In an oven door's hinge, the tail of a folded steel channel strikes a 6 mm stop pin when the door is open, and this part strengthens it there. The channel is 30 mm wide outside, 2 mm thick, with 2 mm inside bends. Heights are from the hinge axis: the tail ends at −33.5 mm, and the pin presses on the web's outer face at −30.5 mm with 1.7 kN when the door is loaded. A 7 mm arm moves through an 8.6 mm slot in the web, from the tail up to 40 mm. A link, 9 mm wide and 2.5 mm thick, is pinned to the arm and runs up inside the channel; as the door swings, its edge comes within 0.5 mm of the web's inner face at 40 mm, and within 2.07 mm at 72 mm. M4 screws also enter through the web, 8 mm off centre at 3 mm and 7 mm off centre at 84 mm, on either side according to the hand, and find too little thread in 2 mm. Yearly need: 6,000.

Both troubles come from the thin web, so one 2 mm plate inside the channel answers both. Two such layers have twice the bending section of one even if they slide on each other, and more once welded. This holds only if the plate is tied to the channel's walls, which take up the load: it stops 2 mm short of them, and loose prongs would leave the bends to the web alone.

The plate is 22 mm wide, which fills the flat between the channel's inside bends. It runs from the tail's end to 92 mm, past the upper screws. An 8.6 mm slot leaves two prongs, 6.7 mm wide, that back the web on both sides of the arm; the slot goes on up to 80 mm, to let the link pass. At that end the link clears the plate by 0.5 mm, as much as it has at the web. A slot that ended at 72 mm would leave only 0.07 mm, less than a folded channel's tolerance, and the link could rub.

Four M4 holes go through plate and web together. That gives 4 mm of thread, one screw diameter. Having them on both sides makes the plate fit left and right hinges.

It is S355, laser-cut flat. It is welded into the channel first, with spot welds to the web and, at the tail, 25 mm of arc weld between each prong and its wall. It is tapped afterwards, so the threads run true through both layers, then zinc-plated.

The part in CadQuery (millimetres):

```python
"""Nut plate. Doubles the channel's web where its tail meets the stop pin, and gives the cover's screws a diameter of thread."""

import cadquery as cq

T = 1  # sheet; inside bend radii equal the thickness
LINER_Y = 27
WEB_Y = LINER_Y - T
CHANNEL_W = 30
CHANNEL_T = 2
TAIL = 33.5
SLOT_W = 8.6
COVER_HOLES = [(-8, 3), (7, 84)]
HANDS = (-1, 1)

CHANNEL_TAPS = [(s * x, z) for x, z in COVER_HOLES for s in HANDS]

half = CHANNEL_W / 2 - 2 * CHANNEL_T
top = COVER_HOLES[1][1] + 8
slot_top = COVER_HOLES[1][1] - 4  # the swinging link clears this end by 0.5

result = (
    cq.Workplane("XZ", origin=(0, WEB_Y - CHANNEL_T, 0))
    .polyline(
        [
            (-half, -TAIL),
            (-SLOT_W / 2, -TAIL),
            (-SLOT_W / 2, slot_top),
            (SLOT_W / 2, slot_top),
            (SLOT_W / 2, -TAIL),
            (half, -TAIL),
            (half, top),
            (-half, top),
        ]
    )
    .close()
    .pushPoints(CHANNEL_TAPS)
    .circle(4 / 2)  # M4
    .extrude(CHANNEL_T)
)
```
